- Job: hold the upper deck of a serving robot at a fixed height above its chassis plate. Four posts share the work.
- Datum: top face of the chassis plate. The deck's underside lies 64 mm above it.
- Below: a 4 mm plate with a 6.6 mm hole; an M6 x 16 screw comes up through it.
- Above: the deck and a bracket, 8 mm together, with 6.6 mm holes; an M6 x 16 screw comes down through them.
- Load on each post: up to 400 N of compression and 250 N of pull when someone shoves the loaded robot. Each screw clamps with about 6 kN.
- Dry indoor air, with occasional damp from mopping.
- 12,000 a year.

The post needs two square ends 64 mm apart and a thread in each, which is a lathe job from round bar. At 12,000 a year, free-cutting steel keeps turning and tapping quick; zinc plating deals with the damp.

The bar is 14 mm across. After 0.5 mm chamfers, a 13 mm face bears on the sheet round a 6.6 mm hole, about 98 mm². Under 6 kN that is 61 MPa, which mild steel sheet carries. The 400 N service load hardly adds to it.

Each end has 15 mm of M6 thread in a hole drilled 18 mm deep. The lower screw enters 12 mm and the upper one 8 mm, so neither reaches the bottom. The middle 28 mm stays solid.

CAD program (build123d, mm):

```python
"""Deck post."""

from build123d import *

SLOT_ROOF = 168
LEAD_IN = 0.5
PLATE_Z = 100
PLATE_T = 4
PLATE_TOP = PLATE_Z + PLATE_T
DECK_Z = SLOT_ROOF
POST_D = 14
POST_TAP = 15
ON = (Align.CENTER, Align.CENTER, Align.MIN)


def holes(places, d, depth=None):
    """Drills the piece in hand along z of each place: right through, or so deep to both sides."""
    with Locations(*places):
        Cylinder(d / 2, 2 * (depth or 400), mode=Mode.SUBTRACT)


length = DECK_Z - PLATE_TOP
with BuildPart() as post:
    Cylinder(POST_D / 2, length, align=ON)
    chamfer(post.edges().filter_by(GeomType.CIRCLE), LEAD_IN)
    holes([(0, 0, 0), (0, 0, length)], 6, POST_TAP)
    holes([(0, 0, 0), (0, 0, length)], 5, POST_TAP + 3)

result = post.part
```
